Two racks must move by equal amounts in opposite directions; this gear links them.

- Datum: gear axis and mid-width.
- Racks: module 1, 20 degrees, stainless steel, pitch lines 9 mm to either side. Their tooth tips are 7.5 mm wide.
- Axle: 7.97 mm, fixed. A hard collar, 12 mm across, has its face at +4.5; a wave washer, 14 mm outside, presses from -4.5.
- Room: a round pocket of 21 mm.
- Motion: 255 degrees to and fro, 40 times a minute.
- Load: 141 N at each rack, when one side is blocked.
- Lost motion: no more than 0.15 mm at each rack.
- Grease, no air pressure.
- 500 a year.

Pitch lines at 9 mm and module 1 give 18 teeth, just enough to avoid undercut at 20 degrees. The gear is 20 mm over its tips and clears the pocket by 0.5 mm.

The teeth are 8 mm wide, a little more than the racks' tips. At 141 N the root sees 141 / (8 x 1 x 0.31) = 57 MPa, so strength is no problem. Wear is: the gear swings to and fro on a plain axle. I therefore turn it from 16MnCr5, hob it on its own bore, case-harden it, and grind the bore and hub faces.

The bore is 8 mm and leaves 0.03 mm on the axle. Each tooth is thinned by 0.08 mm, so the mesh runs free with less than the allowed lost motion.

Hubs of 14 mm make the gear 9 mm long. Only these ground faces rub on the collar and washer, and the teeth stay 0.5 mm back.

The model, in CadQuery:

```python
"""Pinion."""

import math
import cadquery as cq

EDGE = 0.3
MODULE, TEETH, PRESSURE_ANGLE, BACKLASH = 1, 18, 20, 0.08
PITCH_R = MODULE * TEETH / 2
TOOTH_PITCH = math.pi * MODULE
PINION_W, PINION_HUB_D, PINION_L = 8, 14, 9
AXLE_D = 8


def flank_points():
    """One flank of the pinion's tooth, from the base circle to the tip, as (radius, half angle)."""
    angle = math.radians(PRESSURE_ANGLE)
    base, tip = PITCH_R * math.cos(angle), PITCH_R + MODULE
    half = (TOOTH_PITCH / 2 - BACKLASH) / (2 * PITCH_R) + math.tan(angle) - angle
    rolls = [math.sqrt((tip / base) ** 2 - 1) * k / 6 for k in range(7)]
    return [(base * math.hypot(1, t), half - t + math.atan(t)) for t in rolls]


root, flank = PITCH_R - 1.25 * MODULE, flank_points()
upper = [(r * math.cos(a), r * math.sin(a)) for r, a in flank]
lower = [(x, -y) for x, y in upper]
foot = 0.9 * root * math.cos(flank[0][1]), 0.9 * root * math.sin(flank[0][1])
tooth = (
    cq.Workplane("XY")
    .spline(lower)
    .threePointArc((PITCH_R + MODULE, 0), upper[-1])
    .spline(upper[::-1])
    .lineTo(*foot)
    .lineTo(foot[0], -foot[1])
    .close()
    .extrude(PINION_W / 2)
)
pinion = cq.Workplane("XY").circle(root).extrude(PINION_W / 2)
for i in range(TEETH):
    pinion = pinion.union(tooth.rotate((0, 0, 0), (0, 0, 1), 360 * i / TEETH))
pinion = (
    pinion.mirror("XY", union=True)
    .union(cq.Workplane("XY").cylinder(PINION_L, PINION_HUB_D / 2))
    .faces(">Z")
    .workplane(origin=(0, 0, 0))
    .hole(AXLE_D)
)
pinion = pinion.faces("<Z or >Z").edges(cq.selectors.RadiusNthSelector(0)).chamfer(EDGE)

result = pinion
```
